Two battery packs, side by side, ride on top of a drone's plastic tank and are swapped by hand after each flight. Each is 52 mm wide, 195 mm long and 76 mm high and weighs 1.75 kg. The tray that locates them sits on a flat 190 mm wide. Four M4 inserts lie at ±36 mm across and ±107 mm along from the tray's centre, but moulding shrinkage can change the distance between any two by 0.8 mm plus 0.8 % of it. Wide washers, 12 mm across, go under the screws. Two 20 mm straps pass round tray and packs at ±55 mm, and lie under the tray in recesses 2 mm deep in the flat. A 2 mm foam pad lies under the packs, and full thrust doubles their weight with the tank full and makes it 3.4 times as great with the tank empty. One per craft, 300 a year.

Shrinkage decides the fixing. The farthest inserts are 226 mm apart and can shift by 2.6 mm, so the tray has slots of 7.5 x 5.5 mm, long side fore and aft. They give an M4 screw 3.5 mm of room that way and 1.5 mm across, and the washers cover them.

The tray is a channel of 1.5 mm 5052 sheet, 112 mm wide and 230 mm long, with 18 mm sides. That leaves 109 mm inside for 104 mm of packs. A 48 mm wide tab is bent up at each end, 99 mm from the centre, and stops the packs with 1.5 mm to spare. The tabs are 16 mm high, low enough to lift a pack over. Three windows in the floor save about 30 g. Laser and brake make it without a special tool. Square upper corners on the tabs and sides could cut a hand or a pack at a swap, so they are rounded to 5 mm, and all edges are deburred before the sheet is bent.

CAD program (OpenSCAD, mm):

```openscad
// Battery tray.

$fn = 96;

SHEET = 1.5;
SHEET_BEND = 1.5;
TRAY_SLOT = 7.5;
MOUNT_SLOT_W = 5.5;
TRAY_L = 230;
TRAY_W = 112;
TRAY_H = 18;
TRAY_R = 5;                       // upper corners of sides and tabs
TRAY_SCREWS = [36, 107];
BELT_Y = 55;
TAB_Y = 99;                       // the tray's end stops
TAB_W = 48;
TAB_H = 16;
TAB_SLIT = 2;
SIDES = [-1, 1];
eps = 0.01;


function grid(x, y) = [for (a = SIDES, b = SIDES) [a * x, b * y]];


// Rectangle that stands on the x axis, with round upper corners
module round_top(w, h, r) {
    hull() {
        for (s = SIDES) translate([s * (w / 2 - r), h - r]) circle(r);
        translate([-w / 2, 0]) square([w, h - r]);
    }
}

module round_bottom(w, h, r) {
    translate([0, h]) mirror([0, 1]) round_top(w, h, r);
}

module rounded_rectangle(x, y, r) {
    offset(r) square([x - 2 * r, y - 2 * r], center = true);
}

// Slot along y
module slot(l, w) {
    hull() for (s = SIDES) translate([0, s * (l - w) / 2]) circle(d = w);
}

// Sheet bent up at both sides, w wide over the sides and l long in y
module bent_channel(w, l, h) {
    intersection() {
        rotate([90, 0, 0]) linear_extrude(l, center = true) difference() {
            round_bottom(w, h, SHEET_BEND + SHEET);
            translate([0, SHEET]) round_bottom(w - 2 * SHEET, h, SHEET_BEND);
        }
        // hands and packs pass here at a swap: round corners
        rotate([90, 0, 90]) linear_extrude(w, center = true) round_top(l, h, TRAY_R);
    }
}

module tray_holes() {
    for (p = grid(TRAY_SCREWS[0], TRAY_SCREWS[1]))
        translate(p) slot(TRAY_SLOT, MOUNT_SLOT_W);
    for (s = SIDES) translate([0, s * BELT_Y]) rounded_rectangle(64, 36, 5);
    rounded_rectangle(64, 50, 5);
    for (p = grid((TAB_W + TAB_SLIT) / 2, TRAY_L / 2))
        translate(p) slot(2 * (TRAY_L / 2 - TAB_Y + 4), TAB_SLIT);
    // the floor ends where the tabs bend up
    for (s = SIDES)
        translate([0, s * (TAB_Y - SHEET_BEND + TRAY_L / 2)])
            square([TAB_W + TAB_SLIT, TRAY_L], center = true);
}

// a tab at each end stops the packs
module tabs() {
    difference() {
        rotate([0, 0, 90]) bent_channel(2 * (TAB_Y + SHEET), TAB_W, TAB_H);
        cube([TAB_W + 2, 2 * (TAB_Y - 4), 2 * TAB_H], center = true);
    }
}

module battery_tray() {
    difference() {
        bent_channel(TRAY_W, TRAY_L, TRAY_H);
        translate([0, 0, -eps]) linear_extrude(SHEET + 2 * eps) tray_holes();
    }
    tabs();
}

battery_tray();
```
